Design the middle housing of a small rover's driven axle; we need 10 a year. Datum: where the axle (x) and the pinion axis (y) cross, z up.

- Axle tubes meet it at x ±15: spigots 39.96 mm across, 2 long; M3 clearance holes at y, z ±17.5.
- A 39 mm ring gear runs between x -4 and -12, on a 25 mm differential.
- The pinion's carrier meets it at y 24: spigot 22.96 mm, 2.5 long; M3 holes at x ±11.5, z ±12.5. The pinion head is 16 mm across and reaches in to y 13.
- M3 holes of other neighbours: skid at z -24 (x ±8, y ±12), bumper bracket at y -24 (x ±5.5, z -12), servo bracket at z 24 (x 10, y ±11).
- Two link balls, 11 mm apart, share an M3 bolt along x at y 28, z 27, and pull with 270 N together.

Outside is grit and spray; inside is grease.

All six faces carry neighbours and the bores must line up, so I mill the case from solid 6061-T6 and anodise it. Ten a year wouldn't repay a casting pattern.

The body is 48 mm square and 30 wide. A 40 mm bore from the ring gear's side runs to x -3. It locates one tube's spigot and clears the gear by 0.5 mm all round. The far side needs only a 2.2 mm deep recess of the same size, and a 27 mm bore between them passes the differential. The pinion's 23 mm bore stops at y 6.

All threads are blind, to keep the grease in. Those for the tubes and the servo bracket are 7 mm deep. Those over the gear room are only 5, which leaves about 1 mm of metal beneath the skid's core holes.

The link bolt passes through a lug 11 mm wide, which fills the space between the two balls. It blends into the body with 4.2 mm radii that a cutter can leave.

CAD program (FreeCAD, mm):

```python
"""Axle case."""

import math
import FreeCAD as App
import Part
from FreeCAD import Vector

PITCH = {2: 0.4, 2.5: 0.45, 3: 0.5, 4: 0.7, 5: 0.8, 6: 1, 6.35: 1.27}
M3_CLOSE = 3.1
SHORT_THREAD = 5
LONG_THREAD = 7
CASE, CASE_W, CASE_SCREW = 48, 30, 17.5
RING_ROOM_D, RING_ROOM_END, CUP_ROOM_D, NOSE_D = 40, -3, 27, 23
SPIGOT = 2
NOSE_SCREW = (11.5, 12.5)
TOP_LUG, TOP_LUG_W = (28, 27), 11
SKID_SCREW, BLOCK_SCREW, MOUNT_SCREW = (8, 12), (5.5, -12), (10, 11)
X, Y, Z = Vector(1, 0, 0), Vector(0, 1, 0), Vector(0, 0, 1)


def polar(r, degrees):
    return r * math.cos(math.radians(degrees)), r * math.sin(math.radians(degrees))


def both(x, y):
    return [(-x, y), (x, y)]


def four(x, y):
    return both(x, -y) + both(x, y)


def turn(profile, point, way):
    """Revolves a section of corners (radius, z) about the way from a point."""
    corners = [Vector(r, 0, z) for r, z in profile]
    section = Part.Face(Part.makePolygon(corners + corners[:1]))
    solid = section.revolve(Vector(0, 0, 0), Z, 360)
    return solid.transformed(App.Placement(Vector(*point), App.Rotation(Z, way)).toMatrix())


def hole(point, way, d, depth):
    return Part.makeCylinder(d / 2, depth, Vector(*point), way)


def tapped(point, way, d, depth):
    """A blind thread, with the core hole two pitches deeper."""
    core, end = d - PITCH[d], depth + 2 * PITCH[d]
    # The core hole ends in the drill's point
    return turn([(0, 0), (d / 2, 0), (d / 2, depth), (core / 2, depth), (core / 2, end), (0, end + 0.3 * core)], point, way)


def seat(point, way, d, depth, lead=0.3):
    """A bearing or spigot seat with its lead-in."""
    return turn([(0, 0), (d / 2 + lead, 0), (d / 2, lead), (d / 2, depth), (0, depth)], point, way)


def web(first, second, width):
    """The web round two circles, each (centre, radius), in the YZ plane."""
    (a, ra), (b, rb) = first, second
    heading = math.degrees(math.atan2(b[1] - a[1], b[0] - a[0]))
    spread = math.degrees(math.acos((ra - rb) / math.dist(a, b)))

    def on(centre, r, angle):
        y, z = polar(r, heading + angle)
        return Vector(-width / 2, centre[0] + y, centre[1] + z)

    outline = Part.Wire([
        Part.Arc(on(b, rb, -spread), on(b, rb, 0), on(b, rb, spread)).toShape(),
        Part.LineSegment(on(b, rb, spread), on(a, ra, spread)).toShape(),
        Part.Arc(on(a, ra, spread), on(a, ra, 180), on(a, ra, -spread)).toShape(),
        Part.LineSegment(on(a, ra, -spread), on(b, rb, -spread)).toShape(),
    ])
    return Part.Face(outline).extrude(X * width)


def case_block(width):
    box = Part.makeBox(width, CASE, CASE, Vector(-width / 2, -CASE / 2, -CASE / 2))
    return box.makeFillet(CASE / 2 - CASE_SCREW, [e for e in box.Edges if abs(e.CenterOfMass.x) < 0.01])


def blended(solid, radius):
    """A lug whose inside corners with the case have the radius that a cutter leaves."""
    corners = []
    for e in solid.Edges:
        c = e.CenterOfMass
        if abs(c.x) < 0.01 and min(c.y, c.z) > 0 and abs(max(c.y, c.z) - CASE / 2) < 0.01:
            corners.append(e)
    return solid.makeFillet(radius, corners)


side, face = CASE_W / 2, CASE / 2
lug = case_block(TOP_LUG_W).fuse(web(((12, 15), 6), (TOP_LUG, 5), TOP_LUG_W)).removeSplitter()
case = case_block(CASE_W).fuse(blended(lug, 4.2)).removeSplitter()

cuts = []
for s in (-1, 1):
    cuts.append(seat((side * s, 0, 0), X * -s, RING_ROOM_D, side + RING_ROOM_END if s < 0 else SPIGOT + 0.2))
    for y, z in four(CASE_SCREW, CASE_SCREW):
        cuts.append(tapped((side * s, y, z), X * -s, 3, LONG_THREAD))
    cuts.append(tapped((BLOCK_SCREW[0] * s, -face, BLOCK_SCREW[1]), Y, 3, SHORT_THREAD))
    cuts.append(tapped((MOUNT_SCREW[0], MOUNT_SCREW[1] * s, face), Z * -1, 3, LONG_THREAD))
for x, y in four(*SKID_SCREW):
    cuts.append(tapped((x, y, -face), Z, 3, SHORT_THREAD))
for x, z in four(*NOSE_SCREW):
    cuts.append(tapped((x, face, z), Y * -1, 3, SHORT_THREAD))
cuts.append(hole((-side, 0, 0), X, CUP_ROOM_D, CASE_W))
cuts.append(seat((0, face, 0), Y * -1, NOSE_D, face - 6))
cuts.append(hole((-side, *TOP_LUG), X, M3_CLOSE, CASE_W))
for tool in cuts:
    case = case.cut(tool)

result = case.removeSplitter()
Part.show(result)
```
